- The right side cover of a delivery robot's body below the waist. It is changed when scuffed.
- Datum: body centre, at the top of the bottom shelf.
- Outer form: from 262 up, a rounded rectangle 394 wide and 364 deep with 45 mm corners. Below that it flares into a circle of radius 247 at 18 below the shelf.
- It reaches from 12 below the shelf to the waist seam at 290.
- Front: the door's edge lies 171 to the right and needs 2.4 mm of gap. The door's foot slopes from 7 up, at 90 to the right, to 16 up at that edge, and needs 1.5 mm; the sill under it ends 153.6 to the right. Rear: the next cover ends 153.6 to the right.
- Two slotted posts: outer faces 183 to the right, 15 ahead and 120 behind.
- The shelf reaches to radius 236. It has an M4 thread 148 to the right and 174 ahead, and carries a bracket whose outer face lies 178 to the right, with a hole for a 3.5 mm screw 143 behind and 10 up.
- A lens 25 mm high hooks into an 11 mm deep groove centred on that seam, by clips 14 wide, 120 and 40 ahead and 95 behind. It hides screws.
- 2,000 a year.

This is a 3 mm ABS shell, moulded with the pull straight out to the side and then painted. Three upright ribs, only 2.5 mm high, stiffen the long wall.

The upper edge forms half of the waist groove. Its floor lies flat against both posts, and two 4.5 mm holes there take screws that the lens hides. Slots in the same floor receive the lens's clips.

At the rear foot a cored boss meets a bracket on the shelf. The front foot is the hard place. The jamb beside the door is some 160 mm ahead of the nearest post, and its lower end would be free to flap. A thin tab therefore runs inward on top of the shelf and is screwed down 148 to the right and 174 ahead.

The tab lies along the mould's pull, but its hole stands across it, so the hole is drilled afterwards.

CAD program (build123d, mm):

```python
"""Lower flank right. z = 0 is the floor, 368 below the top of the bottom shelf; x runs to the right, y to the rear."""

from functools import cache
from math import asin, cos, pi, radians, sin, sqrt, tan
from build123d import *

WALL, SEAM, DRAFT = 3, 0.4, 1
RIB_T = 1.8
SHELL_RIB_H = 2.5
BOSS_D, PILOT_D = 7, 2.9  # for thread-forming screws 3.5
CLEAR = {3: 3.4, 3.5: 4.2, 4: 4.5, 5: 5.5, 6: 6.6}  # clearance holes by screw size
BASE_R = 260
BODY_Z, BODY_R = 356, 247
HALF_W, HALF_D, CORNER_R = 197, 182, 45
FLAT_X, FLAT_Y = HALF_W - CORNER_R, HALF_D - CORNER_R
FLARE_Z = (350, 630)
FLARE = [(1, 1), (0.86, 0.85), (0.6, 0.68), (0.37, 0.52), (0.21, 0.37), (0.1, 0.23), (0.04, 0.12), (0.01, 0.04), (0, 0)]  # roundness of front and flank, at even steps
WAIST_Z = 658
SEAM_X = 154
GROOVE_H, GROOVE_FLOOR_H, GROOVE_DEPTH, GROOVE_END = 32, 26, 11, 132
LENS_H = 25
CLIP_YS = (-120, -40, 95)
CLIP_W = 14
CLIP_T = 1.2
BARB = 0.7
DOOR_X, DOOR_GAP, EDGE_GAP = 171, 2.4, 1.5
DOOR_HEAD = [(DOOR_X, 888), (72, 910), (59, 890), (9, 899)]
DOOR_FOOT = [(90, 375), (DOOR_X, 384)]
DOOR_R = 4
DOOR_HEAD_R = 8
THICK = 3
SHELF_Z = 365
TOP_Z = 900
SHELF_TOP = SHELF_Z + THICK
POST = 20
POST_X = 173
POST_YS = (-15, 120)
BRACKET_HOLE = (12, 10)
FLANK_FOOT = (178, 143)
TAB_SCREW = (148, -174)
TAB_W = 12
TAB_ZS = (0.25, 1.55)
TAB_DRAFT = 0.6
X = Vector(1, 0, 0)
Z = Vector(0, 0, 1)
WAIST_SCREW_Z = {"lower": WAIST_Z - 6, "upper": WAIST_Z + 6}


def prism(points, plane, start, end, radius=0, taper=0):
    """A polygon on a plane, with rounded corners, drawn from start to end along the plane's normal."""
    with BuildPart() as part:
        with BuildSketch(plane.offset(start)) as outline:
            Polygon(*points, align=None)
            if radius:
                fillet(outline.vertices(), radius)
        face = outline.sketch.face()
        way = plane.z_dir * (1 if end > start else -1)
        extrude(face if face.normal_at().dot(way) > 0 else -face, abs(end - start), taper=taper)
    return part.part


def whole(half):
    """A symmetric outline from its right half."""
    return [*half, *((-x, z) for x, z in reversed(half))]


def span(u0, u1, v0, v1):
    return [(u0, v0), (u1, v0), (u1, v1), (u0, v1)]


def block(x0, x1, y0, y1, z0, z1):
    return Solid.make_box(x1 - x0, y1 - y0, z1 - z0, Plane((x0, y0, z0)))


def rod(at, way, d, length, draft=0):
    """A cylinder from a point along a direction; with draft it grows on its way."""
    plane = Plane(origin=at, z_dir=way)
    if draft:
        return Solid.make_cone(d / 2, d / 2 + length * tan(radians(draft)), length, plane)
    return Solid.make_cylinder(d / 2, length, plane)


def pilot(at, way, depth):
    """The cored hole for a thread-forming screw."""
    return rod(at, way, PILOT_D, depth, -0.6)


def bossed(room, ends, way):
    """The room inside a shell, less screw bosses that run from their free ends to the wall and are cored down to it."""
    with BuildPart() as part:
        add(room)
        for end in map(Vector, ends):
            reach = min(d for p, _ in room.find_intersection_points(Axis(end, way)) if (d := (p - end).dot(way)) > 0)
            add(rod(end, way, BOSS_D, reach + 6, DRAFT), mode=Mode.SUBTRACT)
            add(pilot(end - way, way, reach + 0.5))
    return part.part


def body_section(z, roundness, depth, wider=0):
    """Front, corner, side and so on round the body, at a depth under its face: a rounded square at 0, a circle at 1."""
    front, side = (share * asin(flat / BODY_R) for share, flat in zip(roundness, (FLAT_X, FLAT_Y)))
    a = (FLAT_X - depth * sin(front), HALF_D + roundness[0] * (sqrt(BODY_R ** 2 - FLAT_X ** 2) - HALF_D) - depth * cos(front))
    b = (HALF_W + wider + roundness[1] * (sqrt(BODY_R ** 2 - FLAT_Y ** 2) - HALF_W) - depth * cos(side), FLAT_Y - wider - depth * sin(side))
    knots = [(a[0], -a[1], front), (b[0], -b[1], pi / 2 - side), (*b, pi / 2 + side), (*a, pi - front)]
    knots += [(-x, -y, heading + pi) for x, y, heading in knots] + [(a[0], -a[1], front + 2 * pi)]
    arcs = []
    for (x0, y0, h0), (x1, y1, h1) in zip(knots, knots[1:]):
        p, q = Vector(x0, y0, z), Vector(x1, y1, z)
        handle = (q - p).length / (3 * cos((h1 - h0) / 4) ** 2)
        arcs.append(Edge.make_bezier(p, p + Vector(cos(h0), sin(h0)) * handle, q - Vector(cos(h1), sin(h1)) * handle, q))
    return Wire(arcs)


def square_section(z, depth):
    with BuildSketch(Plane.XY.offset(z)) as section:
        RectangleRounded(2 * (HALF_W - depth), 2 * (HALF_D - depth), CORNER_R - depth)
    return section.sketch.face()


@cache
def lower_body(depth):
    """All that lies deeper than this under the body's face, below the waist."""
    step = (FLARE_Z[1] - FLARE_Z[0]) / (len(FLARE) - 1)
    sections = [Face(body_section(FLARE_Z[0] + k * step, roundness, depth)) for k, roundness in enumerate(FLARE)]
    with BuildPart() as part:
        loft(sections)
        extrude(sections[-1], WAIST_Z - FLARE_Z[1], dir=Z)
    return part.part


def waist_core(outer, inner, mouth, floor, reach=40):
    """A spool whose groove narrows from mouth to floor between two depths under the body's face."""
    levels = [(-reach, outer), (-mouth / 2, outer), (-floor / 2, inner), (floor / 2, inner), (mouth / 2, outer), (reach, outer)]
    with BuildPart() as part:
        loft([square_section(WAIST_Z + z, depth) for z, depth in levels], ruled=True)
    return part.part


def groove(grow):
    """The waist groove on the right flank; grown by a wall, it is the groove's back."""
    end = GROOVE_END + grow
    field = prism([(100, -220), (220, -220), (220, end + 3), (100, end - 9)], Plane.XY, WAIST_Z - 30, WAIST_Z + 30)
    return field - waist_core(-2, GROOVE_DEPTH + grow, GROOVE_H + 1 + 2 * grow, GROOVE_FLOOR_H + 1.5 * grow)


def door_field(half):
    """A door's outline, rounder at the head than below."""
    with BuildPart() as part:
        with BuildSketch(Plane.XZ.offset(120)) as outline:
            Polygon(*whole(half), align=None)
            for x, z in whole(half):
                fillet(outline.vertices().sort_by_distance((x, z))[0], DOOR_HEAD_R if z >= DOOR_HEAD[0][1] and abs(x) <= DOOR_X else DOOR_R)
        extrude(amount=BASE_R - 120)
    return part.part


def doorway():
    jamb = DOOR_X + DOOR_GAP
    foot = [(jamb if x == DOOR_X else x, z - EDGE_GAP) for x, z in DOOR_FOOT]
    head = [(jamb, z + DOOR_GAP - SEAM) if x == DOOR_X else (x - 0.7, z + EDGE_GAP) for x, z in DOOR_HEAD]  # the door's corner swings out under it
    return door_field(foot + head)


def ribbed(body, fields):
    """The room inside a shell, less upright ribs that follow its wall in these fields (x0, x1, y0, y1)"""
    heights = (SHELF_TOP + 25, WAIST_Z - 35) if body is lower_body else (WAIST_Z + 30, TOP_Z - 20)
    return body(WALL) - [block(*field, *heights) - body(WALL + SHELL_RIB_H) for field in fields]


FLANK_RIBS = [(SEAM_X, BASE_R, y, y + RIB_T) for y in (-50, 50, 95)]


def clip_slots(side):
    """Through the groove's floor, above (1) or below (-1) the seam"""
    near, far = (WAIST_Z + side * h for h in (LENS_H / 2 - CLIP_T - BARB - SEAM, LENS_H / 2 + 0.1))
    return [block(POST_X, HALF_W, y - CLIP_W / 2 - 1, y + CLIP_W / 2 + 1, min(near, far), max(near, far)) for y in CLIP_YS]


def lower_flank():
    """The right one, as moulded."""
    tip = span(TAB_SCREW[1] - TAB_W / 2, TAB_SCREW[1] + TAB_W / 2, *(SHELF_TOP + z for z in TAB_ZS))
    with BuildPart() as part:
        add(lower_body(0))
        add(block(SEAM_X, BASE_R, -BASE_R, BASE_R, BODY_Z, WAIST_Z - SEAM / 2), mode=Mode.INTERSECT)
        room = bossed(ribbed(lower_body, FLANK_RIBS), [(*FLANK_FOOT, SHELF_TOP + BRACKET_HOLE[1])], X)
        add([room - groove(WALL), groove(0), doorway()], mode=Mode.SUBTRACT)
        add(clip_slots(-1), mode=Mode.SUBTRACT)
        for y in POST_YS:
            add(rod((POST_X, y, WAIST_SCREW_Z["lower"]), X, CLEAR[4], POST), mode=Mode.SUBTRACT)
        add(prism(tip, Plane.YZ, TAB_SCREW[0] - TAB_W / 2, HALF_W, taper=-TAB_DRAFT) & lower_body(WALL / 2))  # the tab that holds the jamb's foot to the shelf
    return part.part


with BuildPart() as part:
    add(lower_flank())
    add(rod((*TAB_SCREW, SHELF_TOP), Z, CLEAR[4], WALL), mode=Mode.SUBTRACT)  # drilled after moulding

result = part.part
```
